On a drone's flat roof sits its main power breaker, a sealed box of 220 g, 42 mm wide. It is to lie aslant, so that rain runs off away from its terminals. Design what holds it.

The datum is on the roof's surface, midway between two 4.5 mm holes that lie 10 mm to either side along the x axis. The box stands central over them, its width across x. Each of its two sides has two M3 threads, 8 mm deep, at (x, height) = (11.2, 28.3) and (-10.0, 17.0) mm, which sets the 28° slope. The box's lowest edge, which is rounded, is 7.6 mm above the roof.

Expect 2.5 g in any direction, rotor vibration, and some pull from two stiff cables. Water must not collect. The breaker must come off without disturbing the roof's seals. 150 a year.

The weight is slight, 0.22 x 9.81 x 2.5 = 5.4 N, so stiffness and easy fitting decide.

I fold one channel from 2 mm sheet. A single piece keeps both cheeks parallel to each other, while two separate angles would have to be lined up at assembly. The cheeks stand 42 mm apart and meet the box's sides, where its threads are. Four side screws free the box, and the roof screws stay put.

- The base is 36 mm long, with two 4.5 mm holes over the roof's.
- The cheeks' top edges follow the 28° slope, 5 mm over the line of the screws. That leaves 3.3 mm of metal above each 3.4 mm hole, and no more height than needed.
- Both ends are open, so water runs out.

5052-H32 takes the 2 mm inside bend radius without cracking and resists weather. Laser and brake need no tool at this volume. The bracket is tumbled and anodised.

The model, in build123d:

```python
"""Breaker bracket."""

import math
from functools import cache
from build123d import *

M3_CLEAR = 3.4
M4_CLEAR = 4.5
DECK_T = 2
WINDOW_CORNER = 3
BREAKER_CASE = (49, 42, 22)
BREAKER_SLOPE = 28
BREAKER_RIDGE = (16, 49)
BREAKER_TAPS, BREAKER_TAP_UNDER, BREAKER_SCREW_X = (14, 38), 16, 10  # in each side, down the slope and under the top face
BREAKER_BRACKET_L, BREAKER_CHEEK_OVER = 36, 5
SIDES = (1, -1)


def polar(r, angle):
    return r * math.cos(math.radians(angle)), r * math.sin(math.radians(angle))


BREAKER_SIDE_SCREWS = [tuple(Vector(BREAKER_RIDGE) - Vector(polar(down, BREAKER_SLOPE)) + Vector(polar(BREAKER_TAP_UNDER, BREAKER_SLOPE - 90)))[:2] for down in BREAKER_TAPS]
BREAKER_BRACKET_W = BREAKER_CASE[1] + 2 * DECK_T


def drill(points, d, start, end, plane=Plane.XY, point=False):
    """Holes along the plane's normal from start to end; a blind one ends in the drill's point."""
    way = math.copysign(1, end - start)
    with BuildSketch(Plane.XZ, mode=Mode.PRIVATE) as section:
        Polygon((0, start), (d / 2, start), (d / 2, end), (0, end + way * 0.3 * d * point), align=None)
    tool = revolve(section.sketch, Axis.Z, mode=Mode.PRIVATE)
    add([plane * Pos(*p) * tool for p in points], mode=Mode.SUBTRACT)


def holes(points, d):
    with Locations(*points):
        Circle(d / 2, mode=Mode.SUBTRACT)


def breaker_cheek():
    """(x, z); its top edge follows the breaker's slope as far as the upper screw, and runs level from there."""
    (x, z), slope, half = BREAKER_SIDE_SCREWS[0], math.tan(math.radians(BREAKER_SLOPE)), BREAKER_BRACKET_L / 2
    top = lambda at: (at, z + (at - x) * slope + BREAKER_CHEEK_OVER * math.hypot(1, slope))
    with BuildSketch(mode=Mode.PRIVATE) as cheek:
        Polygon((-half, 0), (half, 0), (half, z + BREAKER_CHEEK_OVER), (x - BREAKER_CHEEK_OVER * math.tan(math.radians(BREAKER_SLOPE / 2)), z + BREAKER_CHEEK_OVER), top(-half), align=None)
        fillet([v for v in cheek.vertices() if v.Y > 0], WINDOW_CORNER)
        holes(BREAKER_SIDE_SCREWS, M3_CLEAR)
    return cheek.sketch


@cache
def make_breaker_bracket():
    """A channel whose cheeks hold the breaker aslant, so that rain runs off away from its terminals."""
    width = BREAKER_BRACKET_W
    with BuildPart() as bracket:
        with BuildSketch(Plane.YZ):
            with Locations((0, width)):
                RectangleRounded(width, 2 * width, 2 * DECK_T)
                RectangleRounded(width - 2 * DECK_T, 2 * (width - DECK_T), DECK_T, mode=Mode.SUBTRACT)
        extrude(amount=BREAKER_BRACKET_L, both=True)
        extrude(Plane.XZ * breaker_cheek(), width, both=True, mode=Mode.INTERSECT)
        drill([(s * BREAKER_SCREW_X, 0) for s in SIDES], M4_CLEAR, DECK_T, 0)
    return bracket.part


result = make_breaker_bracket()
```
